This is the light body that pushes air between the hot floor and cool lid of a small Stirling engine. It floats freely, and a magnet lifts it once a turn.

Measure from the floor's centre. The chamber is round, 89.8 mm across at its narrowest, and stops under the lid leave 10.8 mm of height. A magnet carrier is glued to the part from below, with a 16 mm flange, 0.8 mm thick, that lands on the floor. Its 8 mm stem stands 3.3 mm above the flange, on the centre line. Carrier and magnet weigh 0.47 g.

The lifting pull is 0.023 N at the start, and 0.006 N remains when the part should fall. Keep the whole floating set between 0.010 and 0.016 N. It must travel at least 4 mm, and mustn't cling to the 90 °C floor or jam in the chamber. Yearly need: 20,000.

Weight settles the material. The set may weigh 0.016 N, or 1.6 g, and the carrier takes 0.47 g of that. Open-cell sponge at 30 kg/m³ gives 28.8 cm³ x 0.03 = 0.86 g, so the set weighs 1.3 g, or 0.013 N. That is well under the lifting pull and about twice the pull that remains at release. A closed-cell foam could be as light, but air would reach the 0.8 mm gap under it too slowly, and it would cling; air passes through this one.

Centred, the 86 mm disc leaves at least 1.9 mm to the wall for air to pass. It is 5 mm thick. With the 0.8 mm flange below it, that leaves 10.8 - 5.8 = 5 mm of travel, and the flange keeps the sponge off the hot floor.

A plain 8 mm hole takes the carrier's stem. Disc and hole are cut together from stock sheet on a steel-rule die.

The model, in CadQuery:

```python
"""Displacer. z = 0 is the disc's underside, which lies 0.8 mm above the floor when the part is down."""

import cadquery as cq

DISPLACER_D, DISPLACER_T = 86, 5  # its thickness
STEM_D = 8
outside = DISPLACER_D
bore = STEM_D
length = DISPLACER_T

result = (
    cq.Workplane("XY")
    .circle(outside / 2)
    .circle(bore / 2)
    .extrude(length)
)
```
